A pluggable optical module needs the top half of its shielding housing, which also feeds the host's heat sink. Datum: tip x=0, underside z=0; mm.
- Cage: 18.35 wide, flat top z=8.5 until at least x=52.4; stop face x=4.2, recess at least 10.6 wide, 1.2 deep; key slot 2.2 wide, +y edge, to x=20.5; shoulders x=33.8, 125 N.
- Lower half: seam z=3.25; M2x6 countersunk screws from below, heads z=0.1, at x=28.5/66.5, y=±6.2.
- Circuit board: top z=3.25, x=1.7–48; 16.4 wide, notched to 7.4 at x=26–31 for the front screws, 12.6 behind them.
- Sheet slider, 0.38: flush side arms, z=1.35–6.85, which dip 1.1 inward ahead of x=43 and carry tongues at x=35–38 up to z=7.45; bridge x=63.6–72.2, underside z=10.12, resting against x=63.6. Fingers, z=3.4–5, pass the shoulders. It's fitted after casting.
- Two return springs: Ø1.7, 9 long from x=53.4, y=±7.7, z=2.2; 4 N each.
- Optics: x=31–49, |y| up to 4, z up to 7.45.
- Gasket and thermal strips, 1 thick, on z=3.25, squeezed to 0.75.
- Cable anchor at x=62.5 and fibre guide at x=55: necks 4.9x4; boot head 7.4x7, x=64.4–70.7, with a neck 6.1 square through the rear wall; all centred z=4.5.
- Volume: 200,000 a year.

Zinc die casting, plated with copper and nickel, gives the shoulders their strength and carries heat to the flat top. The roof over the optics is 0.9 mm thick.

The slider's arms enter from the seam side, and its bridge would then run into the housing's rear. So the side pockets run on to x=51.8. The slider is set in 8.6 mm too far back, with its bridge behind the housing, and pushed forward until it meets the face at x=63.6. A saddle under the bridge leaves it 0.2 mm.

Each spring lies in an open trough that hangs below the seam. Its inner and rear walls are cast here, and the slider's arm makes the outer one.

Four 3.2 mm spigots reach below the seam to locate the lower half. Tapped 4.6 mm deep, they give the screws 4 mm of thread. A 0.75 mm rebate sets the squeeze of gasket and strips. Slots up to z=5.2 let the fingers through and leave the shoulder whole above them.

The part in CadQuery (millimetres):

```python
"""Upper shell."""

import math
import cadquery as cq

HALF, HEIGHT, LENGTH = 18.35 / 2, 8.5, 72
STOP_FACE = 4.2
SHOULDER = STOP_FACE + 29.6
KEY_W, KEY_L, EAR_W, EAR_LEAD = 2.2, 20.5, 1.8, 1
NOSE_WALL, TOP_LIP_Z, NOSE_PAD, NOSE_PAD_Y = 7.5, 5.5, (2, 1.4, 0.5), 6.1
TOP, RAMP = HEIGHT + 2.3, (56.5, 60)
CARD_HALF = 16.4 / 2
CARD_T = 1
CARD_Z = 2.25
NECK, NECK_HALF, TAIL_X, TAIL_HALF = (26, 31), 3.7, 48, 6.3  # notches for the front screw bosses, and the tail
DRAFT, CORE_DRAFT, PLAY, GAP, CORNER, FILLET, EDGE = 1, 3, 0.1, 0.2, 0.7, 0.35, 0.3
SEAM, RAIL_LOW, RAIL_HIGH, RECESS, POCKET = CARD_Z + CARD_T, 1.2, 7, 8.6, 7.6
WALL, LEDGE, FLOOR, CEILING, ROOM_HALF = 1.2, 0.5, 0.8, 7.6, 4.35
RIB_T, ORGANIZER_X, ANCHOR_X, NOTCH_W, NOTCH_H = 1.4, 55, 62.5, 5, 4
SCREWS = [(x, y) for x in (sum(NECK) / 2, 66.5) for y in (-6.2, 6.2)]
SCREW_D = 2
SPIGOT_D, SPIGOT_Z, TAP_DRILL, TAP_DEPTH, DRILL_DEPTH = 3.2, 2.1, 1.6, 4.6, 5.3
SOFT_GAP = 0.75
SEAL_W, SEAL_BEND, SEAL_IN, SEAL_JOG, SEAL_FRONT, SEAL_TAIL = 0.7, 0.4, 0.4, 2, CARD_HALF - PLAY / 2, TAIL_HALF + 0.25
SEAL_X = 22  # the bead begins at the front screws, so that it doesn't prise the nose open
SEAL_PATH = [(SEAL_X, SEAL_FRONT), (NECK[0] + SEAL_IN, SEAL_FRONT), (NECK[0] + SEAL_IN, NECK_HALF + SEAL_IN), (NECK[1] - SEAL_IN, NECK_HALF + SEAL_IN),
             (NECK[1] - SEAL_IN, SEAL_TAIL), (TAIL_X + CORNER, SEAL_TAIL), (TAIL_X + CORNER + SEAL_JOG, ROOM_HALF + SEAL_IN), (ANCHOR_X, ROOM_HALF + SEAL_IN)]
SHEET = 0.38
BRIDGE_BEND = 1.2
RAIL_PLAY = 0.15
DIP = 1.1
DIP_END = 43
FINGER_SLOPE = 25
PROUD = 0.04
BRIDGE_X, BRIDGE_TOP, SLIDER_END = 63.6, TOP - 0.3, LENGTH + GAP
ARM_Z = (RAIL_LOW + RAIL_PLAY, RAIL_HIGH - RAIL_PLAY)
CREST = SHOULDER - (DIP + PROUD) / math.tan(math.radians(FINGER_SLOPE))
FINGER_TIP, FINGER_Z = CREST - 1.3, (3.4, 5)
TONGUE_X, TONGUE_H, SLIP_ON = (35, 38), 0.6, SLIDER_END - BRIDGE_X  # tongues in grooves of both rails keep the arms in
HOOK_X = 53
TROUGH_Y = 6
TROUGH_WALL = 0.8
SPRING_L = 9
SPRING_X = HOOK_X + SHEET
SPRING_END = SPRING_X + SPRING_L
FERRULE_X = 39.5
LENS_X = 32
LENS_HALF = 4
LENS_BAY = LENS_HALF + 0.75  # the upper shell stands clear of the lens block's gate stub, and the squeezed thermal strips have room to bulge
CABLE_Z = 4.5
BOOT_D = 6


def plan(corners, radius=0):
    """A face that is symmetric about the module's axis, from its corners on one side."""
    points = [(x, -y) for x, y in corners] + corners[::-1]
    face = cq.Sketch().polygon(points + points[:1])
    if radius:
        face = face.vertices().fillet(radius).reset()
    return face


def bay(x0, x1, half, radius=0):
    return plan([(x0, half), (x1, half)], radius)


def sides(x0, x1, inner, outer):
    """Two rectangles, one on each side of the axis."""
    x, y = (x0 + x1) / 2, (inner + outer) / 2
    return cq.Sketch().push([(x, -y), (x, y)]).rect(x1 - x0, outer - inner).reset()


def draw(face, z0, z1, draft=0):
    """Extrudes a plan face from z0 to z1, narrowing by the draft."""
    base = cq.Plane((0, 0, z0), (1, 0, 0), (0, 0, z1 - z0))
    return cq.Workplane(base).placeSketch(face).extrude(abs(z1 - z0), taper=draft)


saddle = BRIDGE_TOP - SHEET - GAP

shell = draw(bay(0, BRIDGE_X, HALF), RAIL_HIGH, TOP, DRAFT)  # its rear face stops the slider's return
shell = shell.cut(  # ear, heat-sink face and ramp
    cq.Workplane("XZ")
    .polyline([(0, HEIGHT - EAR_LEAD), (EAR_LEAD, HEIGHT), (RAMP[0], HEIGHT), (RAMP[1], TOP), (0, TOP)])
    .close()
    .extrude(HALF, both=True)
)
shell = (
    shell.edges()
    .filter(lambda e: abs(e.Center().y) > HALF - PLAY and e.BoundingBox().zmin > RAIL_HIGH + PLAY)
    .fillet(EDGE)
)

# under the slider's bridge
shell = shell.union(
    draw(bay(BRIDGE_X - WALL, LENGTH, RECESS), RAIL_HIGH, saddle, DRAFT)
    .faces(">Z").edges("|X").fillet(BRIDGE_BEND - GAP)
)

# top lip
shell = shell.union(
    draw(bay(0, NOSE_WALL + WALL, HALF), RAIL_HIGH, TOP_LIP_Z, DRAFT)
    .faces("<Z").edges("<X").chamfer(EDGE)
)

# outline between the rails: latch shoulders with a chamfer for the lifted flap,
# long pockets, in which the slider slips on, and the arms' recesses
shoulders = plan([(NOSE_WALL, HALF - EDGE), (NOSE_WALL + EDGE, HALF), (SHOULDER - EDGE, HALF), (SHOULDER, HALF - EDGE)])
for face in (shoulders,
             bay(NOSE_WALL + WALL, LENGTH - WALL, POCKET),
             bay(DIP_END + SLIP_ON + GAP, LENGTH, RECESS)):
    shell = shell.union(draw(face, RAIL_HIGH, SEAM, DRAFT))

# grooves for the slider's tongues
shell = shell.cut(draw(sides(TONGUE_X[0] - GAP, TONGUE_X[1] + SLIP_ON + GAP, POCKET, HALF - DIP + RAIL_PLAY), RAIL_HIGH, RAIL_HIGH + TONGUE_H))
# slots for the slider's fingers
shell = shell.cut(draw(sides(FINGER_TIP - GAP, SHOULDER + WALL, POCKET, HALF), SEAM, FINGER_Z[1] + GAP))

# inner and rear walls of the spring troughs, whose outer walls are the slider's arms
shell = shell.union(draw(sides(HOOK_X, SPRING_END, TROUGH_Y, TROUGH_Y + TROUGH_WALL), SEAM, ARM_Z[0]))
shell = shell.union(draw(sides(SPRING_END, SPRING_END + TROUGH_WALL, TROUGH_Y, RECESS - PLAY), SEAM, ARM_Z[0]))

# the rooms, the notches in their ribs and rear wall, and a relief over the board's tracks
front, neck, boss = CARD_HALF - LEDGE, NECK_HALF + PLAY, NECK[0] + PLAY
waist = [(NECK[1] - LEDGE, neck), (LENS_X, LENS_BAY), (FERRULE_X, LENS_BAY), (FERRULE_X + WALL, ROOM_HALF)]
for room, depth in (
    (plan([(NOSE_WALL + WALL, front), (boss, front), (boss, neck), *waist, (ORGANIZER_X - RIB_T / 2, ROOM_HALF)], CORNER), CEILING),
    (bay(ORGANIZER_X + RIB_T / 2, ANCHOR_X - RIB_T / 2, ROOM_HALF, CORNER), CEILING),
    (bay(ANCHOR_X + RIB_T / 2, LENGTH - WALL, neck + PLAY, CORNER), saddle - WALL),
):
    shell = shell.cut(draw(room, SEAM, depth, CORE_DRAFT).faces(">Z").edges().fillet(FILLET))
shell = shell.cut(draw(bay(ORGANIZER_X - RIB_T, ANCHOR_X + RIB_T, NOTCH_W / 2 + PLAY + GAP), SEAM, CABLE_Z + NOTCH_H / 2 + GAP, DRAFT))
shell = shell.cut(draw(bay(LENGTH - 2 * WALL, LENGTH + WALL, BOOT_D / 2 + PLAY), SEAM, CABLE_Z + BOOT_D / 2, DRAFT))
shell = shell.cut(draw(bay(NOSE_WALL - WALL, NOSE_WALL + 2 * WALL, CARD_HALF + PLAY), SEAM, SEAM + GAP))

# rebate for the gasket and the thermal strips, which runs on over the card's edges
rebate = plan([(SEAL_X - WALL, SEAL_FRONT), *SEAL_PATH[1:]], SEAL_BEND + SEAL_W / 2).wires().offset(SEAL_W / 2).reset().clean()
shell = shell.cut(draw(rebate, SEAM, SEAM + SOFT_GAP))
shell = shell.cut(draw(bay(NOSE_WALL + WALL + LEDGE, SEAL_X, SEAL_FRONT + SEAL_W / 2), SEAM, SEAM + SOFT_GAP))
# for the gasket's arch
shell = shell.cut(draw(bay(ANCHOR_X - RIB_T, ANCHOR_X + RIB_T, NOTCH_W / 2 + SEAL_W - PLAY), SEAM, CABLE_Z + NOTCH_H / 2 + SOFT_GAP, DRAFT))

# wall round the key slot
shell = shell.union(
    cq.Workplane(origin=(NOSE_WALL + FLOOR, HALF - KEY_W - FLOOR, RAIL_HIGH - FLOOR))
    .box(KEY_L - NOSE_WALL, KEY_W, CEILING - RAIL_HIGH + FLOOR, centered=False)
)
# stop face and key slot
shell = shell.cut(
    cq.Workplane(origin=(0, 0, RAIL_HIGH))
    .polyline([(0, EAR_W - HALF), (STOP_FACE, EAR_W - HALF), (STOP_FACE, HALF - KEY_W), (KEY_L, HALF - KEY_W), (KEY_L, HALF), (0, HALF)])
    .close()
    .extrude(HEIGHT - RAIL_HIGH)
)
# pads beside the cage's stop tab
shell = shell.union(
    cq.Workplane(origin=(STOP_FACE - NOSE_PAD[0] / 2, 0, RAIL_HIGH))
    .pushPoints([(0, -NOSE_PAD_Y), (0, NOSE_PAD_Y)])
    .box(*NOSE_PAD, centered=(True, True, False))
)

# tapped spigots that locate the lower shell
spigots = cq.Workplane(origin=(0, 0, SPIGOT_Z)).pushPoints(SCREWS)
shell = shell.union(spigots.circle(SPIGOT_D / 2).extrude(SEAM - SPIGOT_Z))
for diameter, depth in ((SCREW_D, TAP_DEPTH), (TAP_DRILL, DRILL_DEPTH)):
    shell = shell.cut(cq.Workplane(origin=(0, 0, SPIGOT_Z)).pushPoints(SCREWS).circle(diameter / 2).extrude(depth))

result = shell
```
